We need the fixed foot of a wall-mounted robot arm, 300 a year. Datum: wall face z = 0, first axis at x = y = 0.

- Wall: four M16 at ±140, ±140; 8 mm dowels at (104, −150) and (−104, 150), whose spacing scatters by ±0.2.
- Reducer output: face at z = 190, pilot 140, twelve M10 on 104 entered from the wall side, a 6 mm dowel at (34, 0), a 40 x 2 O-ring, and a central M8x1 grease port that must be served with the arm hung.
- Turning column: underside at z = 235, wiped by a seal ring 8 high on a 276 seat.
- Connector plate: 200 by 199, at x = −246, centred at z = 100, eight M5.
- Stop block: on z = 200 at x = −200, four M8 on 47 by 28.
- A 20 mm cable bundle rolls round the axis through 340°. Its bracket stands on the floor at z = 14, on two M5 18 apart, 117 from the axis at 218°.
- Zero pointer: two M5 14 apart on the bell, at y = −140, z = 206.
- Earth screws: M5 in the box at (−228, −36, 23) and outside at (−66, −154, 19).

Loads are 1,850 N m about the axis, about 800 N m of tilt at rest and 1,800 at the shoulder motor's peak, and 29 kN sideways on the stop. Paint mist surrounds it.

The shape is a bell with a pedestal inside and a box at one side. Grey iron suits it: the part doesn't move, so its mass loads no joint, and sand casting with two cores makes both rooms at once.

The pedestal is 154 mm outside and the bell 262 inside at the top, which leaves 54 for the rolling bundle. Its roof is 20 thick under the M10 heads. A window through the pedestal lets a grease hose reach a port in the bell.

The bell wall is 9; the box wall is 14, which gives the stop's M8 threads 11 turns. Feet make the foot 340 square. Tilt puts at most 1,800 / 0.28 / 2 = 3.2 kN on each upper bolt, little for M16.

One dowel hole is round. The other is a slot 8.04 by 10 that points at the first, so ±1 mm of scatter fits. The wall and pedestal faces carry 3 mm of stock; the connector face, which has draft, carries 5.5 at the wall and 2 at the top. All three are milled.

CAD program (FreeCAD, mm):

```python
"""Base."""

import FreeCAD as App
import Part
from FreeCAD import Vector
from math import atan2, cos, degrees, radians, sin, tan

DRAFT = 1
STOCK = 3  # on cast faces that are machined
LEAD_IN = 0.5
FIT = 0.04  # added to the width of the dowel slot, so that it slips over its dowel
PITCH = {5: 0.8}
CLEARANCE = {10: 11, 16: 18}
OUTPUT_DIAMETER, REDUCER_DEPTH, DOWEL_AT = 140, 52, 34
SCREW_CIRCLE, SCREW_COUNT, SCREW_SIZE, SCREW_START = 104, 12, 10, 15
OUTPUT_RECESS = 4
MOTOR_TO_REDUCER = 43
O_RING_CORD = 2
O_RING_SEAT = 1.5
OUTPUT_O_RING = 40
PORT = 8
DOWEL = 6
DOWEL_LENGTH = 16
BASE_PLATE, BASE_THICK, FOOT, FOOT_PITCH, FOOT_THICK = 328, 20, 96, 244, 28
BOLT_PITCH, BOLT_SEAT = 280, 26
WALL_DOWEL, WALL_DOWEL_DEPTH, WALL_DOWEL_AT = 8, 15, (104, -150)
WALL_DOWEL_SLOT = 10  # the first dowel locates the base; the second only clocks it, in a slot of this length that points at the first
BELL = [(159, 20), (148, 66), (140, 232)]  # radius, height
BELL_WALL, BASE_FLOOR = 9, 14
PEDESTAL, PEDESTAL_BORE, PEDESTAL_ROOF = 154, 130, 20
GREASE_ANGLE = 120
GREASE_Z = 85
GREASE_BOSS = 20
GREASE_BOSS_AT = 124
GREASE_PLUG_AT = 147
BOX_FACE, BOX_STEP, BOX_HALF, BOX_NECK_HALF, BOX_TOP, BOX_WALL = -246, -186, 100, 88, 200, 14
BRACKET_RADIUS = 98
BRACKET_ANGLE = 218
BRACKET_SCREWS = [(19, -9), (19, 9)]
EARTH_BOSS, EARTH_BOSS_AT = (18, 18), (-228, -36, 23)
OUTER_EARTH_AT = (-66, -154, BASE_THICK - 1)
V_RING_SEAT, V_RING_WIDTH = 276, 8  # V-275L
POINTER_Z = 220
POINTER_SCREWS = [(14, -7), (14, 7)]
STOP_1_RADIUS = 200
STOP_SCREWS = (47, 28)
TABLE_BOTTOM = 235
MOTOR_1_FACE = 285
REDUCER_1_SEAT = MOTOR_1_FACE - MOTOR_TO_REDUCER
PEDESTAL_SEAT = REDUCER_1_SEAT - REDUCER_DEPTH
X, Y, Z = Vector(1, 0, 0), Vector(0, 1, 0), Vector(0, 0, 1)
CORNERS = [(-1, -1), (1, -1), (1, 1), (-1, 1)]


def line(a, b):
    return Part.LineSegment(a, b).toShape()


def arc(a, b, c):
    return Part.Arc(a, b, c).toShape()


def outline(corners):
    """A closed wire through (point, corner radius)."""
    points = [point for point, radius in corners]
    bends = []
    for k, (point, radius) in enumerate(corners):
        if not radius:
            bends.append((point, point, None))
            continue
        back = (points[k - 1] - point).normalize()
        onward = (points[(k + 1) % len(points)] - point).normalize()
        half = back.getAngle(onward) / 2
        start = point + back * (radius / tan(half))
        end = point + onward * (radius / tan(half))
        middle = point + (back + onward).normalize() * (radius / sin(half) - radius)
        bends.append((start, end, arc(start, middle, end)))
    edges = []
    for k, (start, end, bend) in enumerate(bends):
        edges.append(line(bends[k - 1][1], start))
        if bend:
            edges.append(bend)
    return Part.Wire(edges)


def turned(profile):
    """Revolves (radius, z) or (radius, z, corner radius) about z."""
    wire = outline([(Vector(p[0], 0, p[1]), p[2] if len(p) > 2 else 0) for p in profile])
    return Part.Face(wire).revolve(Vector(0, 0, 0), Z, 360)


def inset_at(z):
    """What the draft has taken off a cast side at this height."""
    return (z + STOCK) * tan(radians(DRAFT))


def drafted(width, radius, top):
    """A square pad with round corners and draft."""
    sections = []
    for z in (0, top):
        half = width / 2 - inset_at(z)
        sections.append(outline([(Vector(x * half, y * half, z), radius - inset_at(z)) for x, y in CORNERS]))
    return Part.makeLoft(sections, True, True)


def box_section(z):
    """The outside of the connector box at this height."""
    inset = inset_at(z)
    half, neck = BOX_HALF + 3.5, BOX_NECK_HALF + 3.5
    turn = atan2(half - neck, 18)
    side = [
        (BOX_FACE, half - inset),
        (BOX_STEP - inset * tan(turn / 2), half - inset),
        (BOX_STEP + 18 - inset * sin(turn), neck - inset * cos(turn)),
        (BOX_STEP + 18 - inset * sin(turn / 2), neck - inset * cos(turn / 2)),
        (BOX_STEP + 18, neck - inset),
        (-90, neck - inset),
    ]
    a, b, c, d, e, f = [Vector(x, y, z) for x, y in side]
    a2, b2, c2, d2, e2, f2 = [Vector(x, -y, z) for x, y in side]
    return Part.Wire([
        line(a, b), line(b, c), arc(c, d, e), line(e, f), line(f, f2),
        line(f2, e2), arc(e2, d2, c2), line(c2, b2), line(b2, a2), line(a2, a),
    ])


def hole(d, depth, at, into):
    """A flat-bottomed hole; it starts 1 above its face."""
    return Part.makeCylinder(d / 2, depth + 1, at - into, into)


def pointed(profile, at, out):
    """A turned hole whose z points out of the metal."""
    body = turned(profile)
    body.Placement = App.Placement(at, App.Rotation(Z, out))
    return body


def tapped(size, depth, at, out):
    """A blind thread with its drilled hole."""
    r = (size - PITCH[size]) / 2
    bottom = depth + 2 * PITCH[size]
    return pointed([(0, 1), (size / 2, 1), (size / 2, -depth), (r, -depth), (r, -bottom), (0, -bottom - r * tan(radians(20)))], at, out)


def base_outside():
    bell = turned([(0, 0), (BELL[0][0] + 0.5, 0), BELL[0], (*BELL[1], 150), BELL[2], (0, BELL[2][1])])
    box = Part.makeLoft([box_section(0), box_section(BOX_TOP)], True, True)
    bell = bell.fuse(box).removeSplitter()
    # the inside corners between the box and the bell
    bell = bell.makeFillet(5, [e for e in bell.Edges if -135 < e.CenterOfMass.x < -105])
    plate = drafted(BASE_PLATE, 40, BASE_THICK)
    foot = drafted(FOOT, 26, FOOT_THICK)
    foot = foot.makeFillet(3, [e for e in foot.Edges if e.CenterOfMass.z > FOOT_THICK - 0.1])
    feet = [foot.translated(Vector(x * FOOT_PITCH / 2, y * FOOT_PITCH / 2, 0)) for x, y in CORNERS]
    return plate.multiFuse(feet).removeSplitter().fuse(bell).removeSplitter()


def base_rooms():
    """The ring-shaped room of the cable loop with the connector box, and the room under the pedestal."""
    inner = [(r - BELL_WALL, z) for r, z in BELL]
    top, pedestal = BELL[2][1] + 5, PEDESTAL_SEAT + OUTPUT_RECESS
    roof = PEDESTAL_SEAT - PEDESTAL_ROOF - 2
    under = turned([(0, -10), (PEDESTAL_BORE / 2, -10), (PEDESTAL_BORE / 2, roof, 3), (0, roof)])
    loop = turned([(PEDESTAL / 2, BASE_FLOOR, 8), (inner[0][0], BASE_FLOOR, 8), (*inner[1], 140), (inner[2][0], top), (0, top), (0, pedestal), (PEDESTAL / 2, pedestal)])

    half, neck = BOX_HALF - BOX_WALL, BOX_NECK_HALF - BOX_WALL
    side = [(BOX_FACE - 15, half), (BOX_STEP, half), (BOX_STEP + 18, neck), (-90, neck)]
    points = [Vector(x, y, BASE_FLOOR) for x, y in side + [(x, -y) for x, y in reversed(side)]]
    box = Part.Face(Part.makePolygon(points + points[:1])).extrude(Z * (BOX_TOP - BOX_WALL - BASE_FLOOR))
    loop = loop.fuse(box).removeSplitter()

    width, depth = EARTH_BOSS
    x, y, z = EARTH_BOSS_AT
    boss = Part.makeBox(depth, width, 2 * width, Vector(x, y - width / 2, z - 1.5 * width))
    boss = boss.makeFillet(6, [e for e in boss.Edges if e.CenterOfMass.z > z + width / 2 - 0.1 and e.BoundBox.YLength < 1])
    loop = loop.cut(boss)
    centre = Vector(0, 0, GREASE_Z)
    loop = loop.cut(Part.makeCylinder(GREASE_BOSS / 2, GREASE_PLUG_AT - GREASE_BOSS_AT, centre + GREASE_LINE * GREASE_BOSS_AT, GREASE_LINE))
    window = Part.makeCylinder(GREASE_BOSS / 2, PEDESTAL / 2 + 1, centre, GREASE_LINE)  # window for the hose
    return [loop, under, window]


def output_features():
    r, o_ring = OUTPUT_DIAMETER / 2, OUTPUT_O_RING / 2 + O_RING_CORD
    face = PEDESTAL_SEAT + OUTPUT_RECESS
    roof = PEDESTAL_SEAT - PEDESTAL_ROOF - 2
    # output pilot and O-ring seat
    features = [turned([
        (0, face + 1), (r + LEAD_IN, face + 1), (r + LEAD_IN, face), (r, face - LEAD_IN), (r, PEDESTAL_SEAT),
        (o_ring, PEDESTAL_SEAT), (o_ring, PEDESTAL_SEAT - O_RING_SEAT), (0, PEDESTAL_SEAT - O_RING_SEAT),
    ])]
    # output screws and their seats
    for k in range(SCREW_COUNT):
        angle = radians(SCREW_START + 360 * k / SCREW_COUNT)
        x, y = SCREW_CIRCLE / 2 * cos(angle), SCREW_CIRCLE / 2 * sin(angle)
        features.append(hole(18, 2, Vector(x, y, roof), Z))
        features.append(hole(CLEARANCE[SCREW_SIZE], PEDESTAL_ROOF + STOCK + 1, Vector(x, y, PEDESTAL_SEAT), -Z))
    # dowel
    depth = DOWEL_LENGTH / 2 + 1
    features.append(pointed([(0, 1), (DOWEL / 2, 1), (DOWEL / 2, -depth), (0, -depth - DOWEL / 2 * tan(radians(20)))], Vector(DOWEL_AT, 0, PEDESTAL_SEAT), Z))
    # grease port and the seat of the hose fitting
    features.append(hole(18, 2, Vector(0, 0, roof), Z))
    features.append(hole(PORT, PEDESTAL_ROOF, Vector(0, 0, PEDESTAL_SEAT - O_RING_SEAT), -Z))
    return features


def dowel_slot():
    """Round-ended; it points at the first dowel."""
    r = (WALL_DOWEL + FIT) / 2
    s = WALL_DOWEL_SLOT / 2 - r
    wire = Part.Wire([
        line(Vector(-s, -r, -1), Vector(s, -r, -1)),
        arc(Vector(s, -r, -1), Vector(s + r, 0, -1), Vector(s, r, -1)),
        line(Vector(s, r, -1), Vector(-s, r, -1)),
        arc(Vector(-s, r, -1), Vector(-s - r, 0, -1), Vector(-s, -r, -1)),
    ])
    slot = Part.Face(wire).extrude(Z * (WALL_DOWEL_DEPTH + 2))
    x, y = WALL_DOWEL_AT
    slot.Placement = App.Placement(Vector(-x, -y, 0), App.Rotation(Z, degrees(atan2(y, x))))
    return slot


def base_features():
    features = []
    # wall dowels
    x, y = WALL_DOWEL_AT
    for side in (1, -1):
        features.append(hole(WALL_DOWEL, FOOT_THICK + 2, Vector(side * x, side * y, 0), Z))
    features.append(dowel_slot())
    # cable bracket
    for x, y in BRACKET_SCREWS:
        at = App.Rotation(Z, BRACKET_ANGLE).multVec(Vector(BRACKET_RADIUS + x, y, 0))
        features.append(hole(5, BASE_FLOOR + 1, at, Z))
    # earth
    features.append(tapped(5, 9, Vector(*EARTH_BOSS_AT), -X))
    features += output_features()
    # grease inlet
    inlet = Vector(0, 0, GREASE_Z) + GREASE_LINE * (GREASE_PLUG_AT + 0.5)
    features.append(hole(PORT, GREASE_PLUG_AT - GREASE_BOSS_AT + 1.5, inlet, -GREASE_LINE))
    # wall bolts and their seats
    for x, y in CORNERS:
        at = Vector(x * BOLT_PITCH / 2, y * BOLT_PITCH / 2, 0)
        features.append(hole(34, FOOT_THICK - BOLT_SEAT, at + Z * FOOT_THICK, -Z))
        features.append(hole(CLEARANCE[16], BOLT_SEAT + 1, at + Z * BOLT_SEAT, -Z))
    # stop block
    for x, y in CORNERS:
        at = Vector(-STOP_1_RADIUS + x * STOP_SCREWS[0] / 2, y * STOP_SCREWS[1] / 2, BOX_TOP)
        features.append(hole(8, BOX_WALL + 1, at, -Z))
    # outer earth and its seat
    features.append(hole(13, 1, Vector(*OUTER_EARTH_AT) + Z, -Z))
    features.append(tapped(5, 9, Vector(*OUTER_EARTH_AT), Z))
    # zero pointer and its seat
    features.append(Part.makeBox(48, 2 * STOCK, 32, Vector(-24, -BELL[2][0] - 2 * STOCK, POINTER_Z - 8 - 16)))
    for down, x in POINTER_SCREWS:
        features.append(hole(5, BELL_WALL, Vector(x, -BELL[2][0], POINTER_Z - down), Y))
    # connector plate
    screws = [(y * (BOX_HALF - BOX_WALL / 2), z * 75) for y in (-1, 1) for z in (-1, 0, 1)]
    screws += [(0, z * (BOX_TOP - BOX_WALL) / 2) for z in (-1, 1)]
    for y, z in screws:
        features.append(tapped(5, 10, Vector(BOX_FACE, y, BOX_TOP / 2 + z), -X))
    return features


GREASE_LINE = Vector(cos(radians(GREASE_ANGLE)), sin(radians(GREASE_ANGLE)), 0)
V_RING_Z = TABLE_BOTTOM - V_RING_WIDTH

r, top = V_RING_SEAT / 2, BELL[2][1]
base = base_outside()
for feature in base_rooms() + base_features():
    base = base.cut(feature)
base = base.cut(turned([(r, V_RING_Z), (r + 5, V_RING_Z), (r + 5, top), (r - LEAD_IN, top), (r, top - LEAD_IN)]))

result = base.removeSplitter()
Part.show(result)
```
